A pipette handle's front half, 10,000 a year, wiped with ethanol. Millimetres; heights from the grip's foot, depths from its axis. Limits: grip 45 across, head 50.

The rear half meets it at the axis, in the head 24 behind, with screws at x ±11, height 79.5, and ±13, 167.5.

The face leans back 27° from height 122, 9.5 forward. It takes a 55.7 x 38 x 1.4 panel, screwed to a board 7.5 behind its front, and an oval key, 20.8 x 8.6, centred 7 lower. Round that key a rubber mat's rim, 27 x 13.3, seals on this half 3.1 behind the face.

An ejector key, 23.2 wide, slides 7 down to height 90.5 under 45 N. Its 2.5 rod runs down inside this half, 12.6 forward, cranked to 9.7 between heights 41 and 25; the rod's 4 mm spring stands on this half at height 73.2.

The drive, pushed up with 50 N, has a 25.6 flange at 48.5 to 51 and fins drilled at x ±10.6, heights 20 and 39.

A sensor screws on at x ±9.5, height 72.5; a 3.5 charging plug enters left, 37.5 up the face, 11.4 behind; a 25.2 collar closes the foot.

Board, ejector and drive all push on this half, so they all fasten or stop here. I mould it in PC-ABS with 2 mm walls; its life under repeated ethanol wiping needs a test.

The panel lies in a bevelled seat with a 1.1 mm floor. Ledges behind the seat reach back to the board, so the screws between panel and board clamp the shell, and no glue has to carry them.

The ejector key runs in a niche. Its sill slopes outward by 15° and stops the key, which sends a hard push into the wall.

Four bosses take the drive's fins. If they alone carried the 50 N, each would see 50 / 4 = 12.5 N; the rib above the flange backs them up, while the one below bears only a pull downward. Bosses for 2.2 mm screws have 1.7 mm holes.

A 0.9 mm lip along the seam locates the rear half. Ribs, bosses and niche all run front to back, the way the mould opens, so only the charging hole needs a slide.

The part in FreeCAD (millimetres):

```python
"""Front shell. Heights count from the end of the pipette's tip, so the grip's foot, the brief's zero, lies at 164."""

import math

import FreeCAD as App
import Part
from FreeCAD import Vector

FRONT, REAR = -1, 1
TILT = 27
LEAN = math.tan(math.radians(TILT))
HEAD = App.Placement(Vector(0, -9.5, 286), App.Rotation(Vector(1, 0, 0), 90 - TILT))


def face_y(z):
    return HEAD.Base.y + (z - HEAD.Base.z) * LEAN


GRIP_Z, RIDGE_Y, TOP_FALL = 164, 19.5, 19  # the flat top falls to the rear from its ridge; the seam runs forward to that ridge, so that the shells draw
ROWS = [
    (GRIP_Z, 13.9, -13.9, 0, 13.9, 0, 0),
    (176, 14.6, -14.7, 0, 14.2, 0, 0),
    (194, 16.2, -16.6, 0, 14.8, 0, 0),
    (212, 17.8, -18.8, 0, 15.8, 0, 0),
    (228, 18.4, -20.5, 0, 17, 0.05, 0),
    (243, 18.4, -21.5, -1, 17, 0.1, 0),
    (254, 17.6, -21.8, -3, 13.5, 0.15, 0),
    (264, 17.5, face_y(264), -2.5, 13.5, 0.25, 0),
    (272, 17.9, face_y(272), 0, 17.5, 0.45, 0),
    (281, 18.8, face_y(281), 7.5, 25, 0.9, 0),
    (294, 20.7, face_y(294), 16, 32.5, 1, 0),
    (310, 21.6, face_y(310), 22.6, 39.3, 1, 0.15),
    (323, 21.6, face_y(323), 24.5, 41.8, 1, 0.7),
    (331, 21.3, face_y(331), 21, 43.6, 1, 1),
    (334, 21, face_y(334), RIDGE_Y, 44.4, 1, 1),
    (335.6, 20.5, face_y(335.6), RIDGE_Y, 44.3, 1, 1),
    (336.4, 17, face_y(336.4), RIDGE_Y, 42.8, 1, 1),
    (337.1, 11, 16.7, RIDGE_Y, 40, 1, 1),
    (337.4, 5, 17.8, RIDGE_Y, 36, 1, 1),
]
ROUND = [(math.cos(math.radians(a)), math.sin(math.radians(a))) for a in range(0, 91, 10)]
SQUARE = {
    FRONT: [(1, 0), (0.99, 0.3), (0.975, 0.6), (0.955, 0.82), (0.93, 0.94), (0.885, 0.995), (0.78, 1), (0.55, 1), (0.28, 1), (0, 1)],
    REAR: [(1, 0), (0.99, 0.2), (0.96, 0.4), (0.905, 0.58), (0.825, 0.73), (0.715, 0.85), (0.57, 0.935), (0.4, 0.98), (0.2, 0.997), (0, 1)],
}
SHOULDERED = [(1, 0), (0.993, 0.18), (0.985, 0.36), (0.97, 0.52), (0.915, 0.65), (0.77, 0.79), (0.58, 0.895), (0.39, 0.958), (0.2, 0.99), (0, 1)]  # the rear half at the top
WALL, LIP, SEAM_GAP = 2, 0.9, 0.1
PILOT = 1.7
BOSS = 4.6
SHELL_SCREWS = [(x * side, y, z) for x, y, z in ((11, -9.5, 243.5), (13, 23, 331.5)) for side in (-1, 1)]  # where the bosses meet
PILOT_L = 6.6
PANEL_T, FACE_T = 1.4, 2.5
PANEL_FOOT, PANEL_TOP, PANEL_R = 0, 55.7, (8.5, 2.5)  # lower and upper corners
PANEL_SIDE = [(14.1, 0.5), (18.7, 26), (18.1, 54)]  # three points of its arc
GATE_TAB, GATE_LIP = (6, 1.2, 1.7), 0.7  # the panel is gated on a tab at its foot, behind a lip of the shell
OPENING_HALF = [(8.6, 1.3), (13.1, 5), (15.1, 12.3), (15.1, 26), (15.9, 27.2), (15.9, 48.3)]  # in the floor of the panel's seat
OVAL_Y, OVAL = -7, (10.4, 4.3)
OVAL_WAIST = 0.5
BOARD_TOP, BOARD_T = -7.5, 1
BOARD_BACK = BOARD_TOP - BOARD_T
BOARD_HALF = [(12, -13.2), (14, -8), (14.5, 0), (15.6, 12), (17.3, 22), (17.3, 32.5), (18.8, 35), (18.8, 40), (17.3, 42.5), (17.3, 49), (9.3, 49), (9.3, 53.2)]
BOARD_LEDGES, LEDGE = [(x * side, y) for x, y in ((16.9, 1), (20.1, 30.5)) for side in (-1, 1)], (8, 1.4)  # the screws draw the board onto these and the panel into its seat, so that the shell carries both
RIM_Y = -6.2
RIM = (27, 13.3)
LAND_Z = -3.1
SOCKET_X, SOCKET_Y, SOCKET_Z = 19.1, 37.5, BOARD_BACK - 2.9  # the mouth, for a 3.5 x 1.35 barrel plug 9.5 long
SOCKET_HOLE, SOCKET_SPOT, SOCKET_WALL = 4.6, 8.4, 1.8
NICHE_Y, NICHE_Z, NICHE_GAP = -14, 254.5, 0.2
SILL_RISE, SILL_ANGLE, SILL_R = 1.6, 15, 3.5  # the niche's sill slopes outward
PAD_W = 23.2
PAD_TOP = 20.3
PAD_SAG = (0.8, 1)
PAD_R = (4, 4.5)
SKIRT_R = 17.4
SKIRT_OUT = 5.1
TONGUE_W = 5.4
TONGUE_TOP = 8
ROD_D = 2.5
ROD_LOW_Y = -9.7
ROD_HIGH_Y = -12.6
FLANGE_T = 2.5
MOTOR_Z = 215
FIN_Z, FIN_T, FIN_DRAFT = 181, 1.5, 0.55  # two fins, by which the chassis is screwed to the front shell
FIN_SCREWS = [(10.6 * side, -FIN_T / 2 - (z - FIN_Z) * math.tan(math.radians(FIN_DRAFT)), z) for z in (184, 203) for side in (-1, 1)]  # on the fins' front face
FORK_Y = -9.5
FORK_Z = 236.5
FORK_HOLES = 9.5
FORK_SCREWS = [(x, FORK_Y, FORK_Z) for x in (-FORK_HOLES, FORK_HOLES)]
RIB_T, GUIDE_Z, ROD_GUIDE, ROD_PASS = 1.6, 171, ROD_D + 0.4, ROD_D + 0.8
RIBS = [(GUIDE_Z, 40, 0.3, 8.1, ROD_GUIDE), (MOTOR_Z - FLANGE_T - RIB_T, 40, 2.6, 8.6, ROD_PASS), (MOTOR_Z, 15, 5, 10.3, ROD_PASS)]
SPRING_RIB = (FORK_Z - RIB_T / 2, 2 * FORK_HOLES, 0.4 - FORK_Y, 1, ROD_GUIDE)


def mix(a, b, t):
    return [p + (q - p) * t for p, q in zip(a, b)]


def faired(rows, steps=12):
    """Close rows on the smooth curve that the given ones control."""
    knots = [rows[0], *(mix(a, b, 0.5) for a, b in zip(rows[1:-2], rows[2:-1])), rows[-1]]
    spans = zip(knots, rows[1:-1], knots[1:])
    return [mix(mix(a, b, k / steps), mix(b, c, k / steps), k / steps) for a, b, c in spans for k in range(steps)] + [rows[-1]]


FINE = faired(ROWS)


def row_at(z):
    k = min(max(sum(r[0] <= z for r in FINE), 1), len(FINE) - 1)
    return mix(FINE[k - 1], FINE[k], (z - FINE[k - 1][0]) / (FINE[k][0] - FINE[k - 1][0]))


def seam_y(z):
    return row_at(z)[3]


def stations(inset=0):
    """The rows of the housing's skin, or of a surface that lies inset under it."""
    rows = []
    for z, *_ in FINE[::2]:
        z -= inset
        near = [(row_at(z + inset * math.sin(a)), inset * math.cos(a)) for a in map(math.radians, range(-90, 91, 3))]
        square, top = row_at(z)[5:]
        z -= top * inset ** 2 / 8  # the top is thicker, for its lip
        rows.append((z, min(r[1] - d for r, d in near), max(r[2] + d for r, d in near), seam_y(z), min(r[4] - d for r, d in near), square, top))
    return rows


def spline(points, start, end):
    """A cubic spline that passes its points at the parameters 0, 1, 2..., with the given derivatives at its ends."""
    last = len(points) - 1
    poles, ratios = [points[0] + start / 3], [0]
    for k in range(1, last):
        before, after = 1 / 4 if k == 1 else 1 / 6, 1 / 4 if k == last - 1 else 1 / 6
        pivot = 1 - before - after - before * ratios[-1]
        poles.append((points[k] - poles[-1] * before) / pivot)
        ratios.append(after / pivot)
    poles.append(points[-1] - end / 3)
    for k in range(last - 1, 0, -1):
        poles[k] = poles[k] - poles[k + 1] * ratios[k]
    curve = Part.BSplineCurve()
    curve.buildFromPolesMultsKnots([points[0], *poles, points[-1]], [4] + [1] * (last - 1) + [4], [float(k) for k in range(last + 1)], False, 3)
    return curve.toShape()


def skin(side, inset=0):
    """One half of the housing as a solid; an inset one reaches past the seam."""
    sections = []
    for z, half, front, seam, back, square, top in stations(inset):
        rim, top = seam + side * (SEAM_GAP / 2 - 0.6 * inset), top * (side == REAR)
        deep, fall = (front if side == FRONT else back) - rim, top * math.tan(math.radians(TOP_FALL))
        quarter = [mix(mix(a, b, square), c, top) for a, b, c in zip(ROUND, SQUARE[side], SHOULDERED)]
        points = [Vector(half * u, rim + deep * v, z - fall * (rim + deep * v - seam)) for u, v in quarter + [(-u, v) for u, v in quarter[-2::-1]]]
        ways = [Vector(-0.035 * half, way * deep, -way * deep * fall) * quarter[1][1] for way in (1, -1)]
        sections.append(Part.Wire([spline(points, *ways), Part.makeLine(points[-1], points[0])]))
    return Part.makeLoft(sections, True, False, False, 8)


def along_seam(y0, y1, z0):
    """A band between two offsets from the seam, above z0."""
    heights = [z0, z0 + 2, *(r[0] for r in stations()[2:-18:2] if r[0] > z0 + 3), *(ROWS[-1][0] + 4 * k for k in range(5))]
    a, b = ([Vector(-40, seam_y(min(z, ROWS[-1][0])) + y, z) for z in heights] for y in (y0, y1))
    curves = []
    for points in (a, b):
        curve = Part.BSplineCurve()
        curve.interpolate(points)
        curves.append(curve.toShape())
    edges = [curves[0], Part.makeLine(a[-1], b[-1]), curves[1], Part.makeLine(b[0], a[0])]
    return Part.Face(Part.Wire(edges)).extrude(Vector(80, 0, 0))


def tongue():
    """What the front shell's lip encloses."""
    return skin(REAR, WALL / 2).common(along_seam(-2, LIP, GRIP_Z + 3))


def cone(start, end, d, draft):
    """A pin, boss or hole of diameter d at its start, widening toward its end."""
    way = Vector(*end) - Vector(*start)
    return Part.makeCone(d / 2, d / 2 + way.Length * math.tan(math.radians(draft)), way.Length, Vector(*start), way)


def pad(plane, width, height, depth, draft=0.0):
    """A rectangular block that stands on a plane and widens away from it."""
    sections = []
    for rise in (0, depth):
        grow = abs(rise) * math.tan(math.radians(draft))
        x, y = width / 2 + grow, height / 2 + grow
        sections.append(Part.makePolygon([Vector(u, v, rise) for u, v in ((-x, -y), (x, -y), (x, y), (-x, y), (-x, -y))]))
    block = Part.makeLoft(sections, True, True)
    block.Placement = plane
    return block


def upright(y, z, x=0):
    """A plane that faces forward."""
    return App.Placement(Vector(x, y, z), App.Rotation(Vector(1, 0, 0), 90))


def level(z, y=0, x=0):
    return App.Placement(Vector(x, y, z), App.Rotation())


def on_head(shape):
    """A shape moved from the frame of the head's face to its place."""
    return shape.transformed(HEAD.toMatrix())


def profile(half, points):
    """A prism across x from (y, z) corners."""
    corners = [Vector(-half, y, z) for y, z in points]
    return Part.Face(Part.makePolygon(corners + corners[:1])).extrude(Vector(2 * half, 0, 0))


def turned(points):
    """A round body from (radius, height) corners."""
    corners = [Vector(r, 0, z) for r, z in points]
    return Part.Face(Part.makePolygon(corners + corners[:1])).revolve(Vector(0, 0, 0), Vector(0, 0, 1), 360)


def both_sides(half):
    """The corners of a symmetric outline, from those of its right half."""
    return [*half, *[(-x, y) for x, y in half[::-1]]]


def rounded_polygon(points, z, radius):
    """A level face with rounded corners."""
    corners = [Vector(x, y, z) for x, y in points]
    arcs = []
    for before, corner, after in zip(corners[-1:] + corners[:-1], corners, corners[1:] + corners[:1]):
        a, b = (before - corner).normalize(), (after - corner).normalize()
        inward, half = (a + b).normalize(), a.getAngle(b) / 2
        reach = radius / math.tan(half)
        arcs.append((corner + a * reach, corner + inward * (radius / math.sin(half) - radius), corner + b * reach))
    edges = []
    for arc, following in zip(arcs, arcs[1:] + arcs[:1]):
        edges += [Part.Arc(*arc).toShape(), Part.makeLine(arc[2], following[0])]
    return Part.Face(Part.Wire(edges))


def rounding(centre, radius, *ways):
    """Three points of a corner's arc, from the directions of its two ends."""
    a, b = (Vector(way).normalize() for way in ways)
    return [centre + a * radius, centre + (a + b).normalize() * radius, centre + b * radius]


def arched_outline(foot, lower, side, upper, top):
    """A symmetric outline with arched foot and top, from the roundings and the side of its right half."""
    right = [lower, [lower[-1], *side, upper[-1]], upper[::-1]]
    left = [[Vector(-p.x, p.y, 0) for p in piece[::-1]] for piece in right[::-1]]
    above = [upper[0], Vector(0, top, 0), left[0][0]]
    below = [left[-1][-1], Vector(0, foot, 0), lower[0]]
    pieces = [*right, above, *left, below]
    return Part.Wire([(Part.Arc if len(piece) == 3 else Part.LineSegment)(*piece).toShape() for piece in pieces])


def panel_outline(inset=0.0):
    foot, middle, top = (Vector(x - inset, y + way * inset, 0) for (x, y), way in zip(PANEL_SIDE, (1, 0, -1)))
    side = Part.Circle(foot, middle, top)
    corners = []
    for end, crown, radius in ((foot, PANEL_FOOT + inset, PANEL_R[0] - inset), (top, PANEL_TOP - inset, PANEL_R[1] - inset)):
        arch = Part.Circle(end, Vector(0, crown, 0), Vector(-end.x, end.y, 0))
        # the rounding's centre lies its radius inside both arcs
        a, b = arch.Radius - radius, side.Radius - radius
        way = side.Center - arch.Center
        apart = way.Length
        way = way / apart
        along = (a ** 2 - b ** 2 + apart ** 2) / (2 * apart)
        across = Vector(-way.y, way.x, 0) * math.sqrt(a ** 2 - along ** 2)
        centre = min((arch.Center + way * along + across * k for k in (-1, 1)), key=lambda p: (p - end).Length)
        corners.append(rounding(centre, radius, centre - arch.Center, centre - side.Center))
    return arched_outline(PANEL_FOOT + inset, corners[0], [middle], corners[1], PANEL_TOP - inset)


def panel_blank(play=0.0, proud=0.0):
    """The bevelled plate of the face panel, or its seat."""
    return Part.makeLoft([panel_outline(-0.6 * z - play).translated(Vector(0, 0, z)) for z in (proud, -PANEL_T)], True, True)


def ribs():
    """The ribs that hold the chassis and guide the ejector rod; a fourth seats its spring."""
    seats = []
    for z, width, start, radius, slot in RIBS + [SPRING_RIB]:
        rib = pad(upright(-start, z + RIB_T / 2), width, RIB_T - 0.28, 22, 0.6)
        rib = rib.cut(Part.makeCylinder(radius, RIB_T + 1, Vector(0, 0, z - 0.5)))
        y = ROD_LOW_Y if z == GUIDE_Z else ROD_HIGH_Y
        a, b, c, d = (Vector(u, v, z - 0.5) for u, v in ((-slot / 2, 0), (-slot / 2, y), (slot / 2, y), (slot / 2, 0)))
        end = Part.Arc(b, Vector(0, y - slot / 2, z - 0.5), c).toShape()
        outline = Part.Wire([Part.makeLine(a, b), end, Part.makeLine(c, d), Part.makeLine(d, a)])
        seats.append(rib.cut(Part.Face(outline).extrude(Vector(0, 0, RIB_T + 1))))
    return seats


def spigot():
    """Half of the neck over which the collar snaps; for a repair, the collar is prised off."""
    neck = turned([(11.25, 158), (12.2, 158), (12.55, 159.8), (12.55, 161.3), (12.2, 161.4), (12.2, 163), (12.55, 163.3), (12.55, GRIP_Z + 1.8), (11.25, GRIP_Z + 1)])
    return neck.common(pad(upright(-0.15, GRIP_Z), 40, 40, 20))


def oval_hole(z):
    """Half of the pipetting key's opening, flared from its waist along the mould's pull."""
    flare = (z + OVAL_WAIST) * LEAN * 1.1
    sections = []
    for centre, more in ((Vector(0, OVAL_Y, -OVAL_WAIST), 0), (Vector(0, OVAL_Y - flare / 2, z), abs(flare) / 2)):
        sections.append(Part.Wire([Part.Ellipse(centre, OVAL[0] + 0.2 + more / 8, OVAL[1] + 0.2 + more).toShape()]))
    return on_head(Part.makeLoft(sections, True, True))


def pad_outline(grow, foot, sag, corner):
    """The outline of the ejector key's niche from the front, arched above and below."""
    half, low, high = PAD_W / 2 + grow, foot - grow, PAD_TOP + grow
    corners = []
    for z, bow, radius, way in ((low, sag, corner + grow, -1), (high, -PAD_SAG[1], PAD_R[1] + grow, 1)):
        arch = Part.Circle(Vector(half, z + bow, 0), Vector(0, z, 0), Vector(-half, z + bow, 0))
        x = half - radius
        centre = Vector(x, arch.Center.y + way * math.sqrt((arch.Radius - radius) ** 2 - x ** 2), 0)
        corners.append(rounding(centre, radius, centre - arch.Center, Vector(1, 0, 0)))
    return arched_outline(low, corners[0], [], corners[1], high)


def niche(grow=0.0):
    """The ejector key's recess, whose brow and sill stop the pad."""
    sections = []
    for forward in (-grow, 12):
        draft, drop = (forward * math.tan(math.radians(angle)) for angle in (2.2, SILL_ANGLE))
        outline = pad_outline(NICHE_GAP + grow + draft, SILL_RISE - drop + draft, 0.2, SILL_R)
        outline.Placement = upright(NICHE_Y - forward, NICHE_Z - NICHE_GAP)
        sections.append(outline)
    return Part.makeLoft(sections, True, True)


def skirt_passage():
    """The way of the ejector key's skirt through the niche's floor."""
    bow = Part.makeCylinder(SKIRT_R + NICHE_GAP, 20, Vector(0, SKIRT_R - SKIRT_OUT, -8))
    return bow.common(pad(upright(-6, 1), PAD_W + 0.4, 10, -9, 3)).translated(Vector(0, NICHE_Y, NICHE_Z))


def gate_pocket():
    """Room for the panel's gate and its vestige, open to the inside."""
    foot = PANEL_FOOT - 0.1
    section = profile(GATE_TAB[0], [(foot - 0.05, 1), (foot - 0.05, -GATE_LIP), (foot - 1, -GATE_LIP), (foot + 0.7, -3.7), (foot + 3.7, -3.7), (foot + 0.8, 1)])
    return on_head(section).common(pad(upright(HEAD.Base.y - 2, HEAD.Base.z), GATE_TAB[0] + 0.3, 12, -9, 4))


def socket_hole():
    """The hole for the charging plug's barrel, and a spot face for its grip."""
    barrel, grip = (cone((-x, SOCKET_Y, SOCKET_Z), (-45, SOCKET_Y, SOCKET_Z), d, 1) for x, d in ((SOCKET_X - 1, SOCKET_HOLE), (SOCKET_X + SOCKET_WALL, SOCKET_SPOT)))
    return on_head(barrel.fuse(grip))


def board_rib(x, y, reach, section):
    """A rib that backs the board from y upward."""
    foot = HEAD.multVec(Vector(x, y, BOARD_TOP))
    rib = pad(upright(foot.y + 2, foot.z + section[1] / 2, x), *section, reach, 0.6)
    return rib.cut(pad(HEAD * level(BOARD_TOP, y, x), 20, 20, -5))


tools = [
    pad(HEAD * level(-FACE_T, 20), 60, 120, 10),
    pad(HEAD * level(LAND_Z, RIM_Y), 60, RIM[1] + 1.2, 10),
    *ribs(),
    niche(1.3).cut(skirt_passage()),
    *[board_rib(x, y, 10, LEDGE) for x, y in BOARD_LEDGES],
    *[board_rib(x, BOARD_HALF[-1][1] - 1.3, 10, (1.5, 3.2)) for x in (-3, 3)],
]
for x, y, z in SHELL_SCREWS[:2] + FORK_SCREWS + FIN_SCREWS:
    tools.append(cone((x, y, z), (x, y - 14, z), BOSS - 0.2, 0.6))
for x, y, z in FIN_SCREWS:  # webs from these bosses to the wall
    tools.append(pad(upright(y - 0.5, z, x + math.copysign(4, x)), 6, 1.1, 13, 0.6))
room = skin(FRONT, WALL)
for tool in tools:
    room = room.cut(tool)

slot = pad(upright(NICHE_Y - 1, NICHE_Z + TONGUE_TOP), TONGUE_W + 0.3, 7, -4, 1)  # for the ejector key's tongue; the pad always covers it
opening = rounded_polygon(both_sides(OPENING_HALF), -PANEL_T + 0.5, 1).extrude(Vector(0, LEAN, -1).normalize() * 3)

shell = skin(FRONT).fuse(tongue()).cut(room).fuse(spigot())
for x, y, z in SHELL_SCREWS[2:]:  # the upper bosses reach past the seam, and forward into the panel's seat, which trims them
    shell = shell.fuse(cone((x, y, z), (x, y - 9.1, z), BOSS - 0.2, 0.6))
for tool in (on_head(panel_blank(0.1, 1)), on_head(opening), oval_hole(1), oval_hole(LAND_Z - 0.7), niche(), slot, gate_pocket(), socket_hole()):
    shell = shell.cut(tool)
for places, depth in ((SHELL_SCREWS, PILOT_L), (FORK_SCREWS + FIN_SCREWS[:2], PILOT_L - 0.5), (FIN_SCREWS[2:], PILOT_L + 2)):
    for x, y, z in places:
        shell = shell.cut(cone((x, y - depth, z), (x, y + 0.5, z), PILOT, 0.5))

result = shell.removeSplitter()
Part.show(result)
```
